- Housing on the front wall of a patrol robot, for a range sensor that looks for steps and holes. It must see the floor about 600 mm ahead of its window.
- Datum: the wall's outer face, on the centre line, 350 mm above the floor.
- Wall: flat sheet 2 mm thick, 280 mm wide, free from 65 mm below the datum to 65 mm above. Four 3.4 mm holes at 61 mm to either side, 34 mm above and 30 mm below. The lead passes a 12 mm grommet 7 mm below the datum.
- Sensor: 36 × 16 × 18 mm, two ears with holes 48 mm apart; its front stands 8 mm ahead of the ears' seat.
- Pane: 36 × 20 × 1.5 mm, bonded in flush.
- Project no more than 70 mm from the wall.
- Rain, dust, sun and light knocks. One per robot, 100 robots a year.

The floor has to come into view some 600 mm out from a window about 327 mm up, so the window must look down by about atan(327/600) = 29 degrees. I set it at 27.7, which meets the floor 624 mm out. That sets the pod's shape: a wedge whose lower front face leans back and carries the pane.

A hollow with bosses at two angles would need a costly mould with slides. At this volume I print it in PA12, then sand and paint it. The skin is 2.5 mm thick, the width 138 mm, and the rounded nose stands 56 mm off the wall.

The pane lies in a 1.5 mm rebate round a 31 × 15 mm opening, which leaves a 2.7 mm land for the bond. Two 8 mm posts seat the sensor's ears 12 mm behind the face, so its front ends 4 mm behind it, clear of the pane.

Four blocks at the open back take tapping screws from inside the wall. All pilot holes are blind, so no screw opens a path for water. The joint at the wall needs its own seal: the pod's top dips about 1.4 mm toward the wall and leads rain onto it. Bed the 2.5 mm rim in flange sealant all round before the screws are tightened.

The part in CadQuery (millimetres):

```python
"""Nose pod."""

import cadquery as cq

TAPPING_PILOT = 2.3  # for 2.9 tapping screws in nylon
NOSE_POD_W = 138
POD_SKIN = 2.5
NOSE_POD = [(0, 46), (9, 48), (60, 10), (28, -51), (0, -41)]
NOSE_WINDOW, NOSE_WINDOW_DOWN = (36, 20), 37
NOSE_SCREWS = [(y, z) for y in (-61, 61) for z in (-30, 34)]
DROP_SENSOR_EAR = 24
PANE = (86, 128, 1.5)
Y = cq.Vector(0, 1, 0)


def slab(length, width, r):
    return cq.Sketch().rect(length, width).vertices().fillet(r)


def window_at(section, down):
    """On the face of a sensor pod that looks down, so far from its outer edge."""
    (x0, z0), (x1, z1) = section[2:4]
    way = cq.Vector(x1 - x0, 0, z1 - z0).normalized()
    return cq.Plane(cq.Vector(x0, 0, z0) + way * down, Y, way.cross(Y))


section = NOSE_POD
width = NOSE_POD_W
rounds = (8, 14)
screws = NOSE_SCREWS
window = window_at(NOSE_POD, NOSE_WINDOW_DOWN)

outer = cq.Workplane("XZ", origin=(0, width / 2, 0)).polyline(section).close().extrude(width)
for (x, z), r in zip(section[1:], rounds):
    outer = outer.edges(cq.selectors.NearestToPointSelector((x, 0, z))).fillet(r)

inner = (
    cq.Workplane("XZ", origin=(0, width / 2 - POD_SKIN, 0))
    .polyline([(-10, section[0][1]), *section, (-10, section[-1][1])])
    .close()
    .offset2D(-POD_SKIN, "intersection")
    .extrude(width - 2 * POD_SKIN)
    .edges(cq.selectors.NearestToPointSelector((section[2][0], 0, section[2][1])))
    .fillet(rounds[1] - POD_SKIN)
)
pod = outer.cut(inner)

screw_places = cq.Workplane("YZ").pushPoints(screws)
pod = pod.union(screw_places.rect(13, 8).extrude(11))
pod = pod.cut(screw_places.circle(TAPPING_PILOT / 2).extrude(9))

ears = (
    cq.Workplane(window)
    .workplane(offset=-12)
    .pushPoints([(-DROP_SENSOR_EAR, 0), (DROP_SENSOR_EAR, 0)])
)
pod = pod.union(ears.circle(4).extrude(11))
pod = pod.cut(ears.circle(TAPPING_PILOT / 2).extrude(9))

pod = pod.cut(
    cq.Workplane(window)
    .placeSketch(slab(NOSE_WINDOW[0] + 0.4, NOSE_WINDOW[1] + 0.4, 1))
    .extrude(-PANE[2])
)
pod = pod.cut(
    cq.Workplane(window)
    .placeSketch(slab(NOSE_WINDOW[0] - 5, NOSE_WINDOW[1] - 5, 1))
    .extrude(-4)
)

result = pod
```
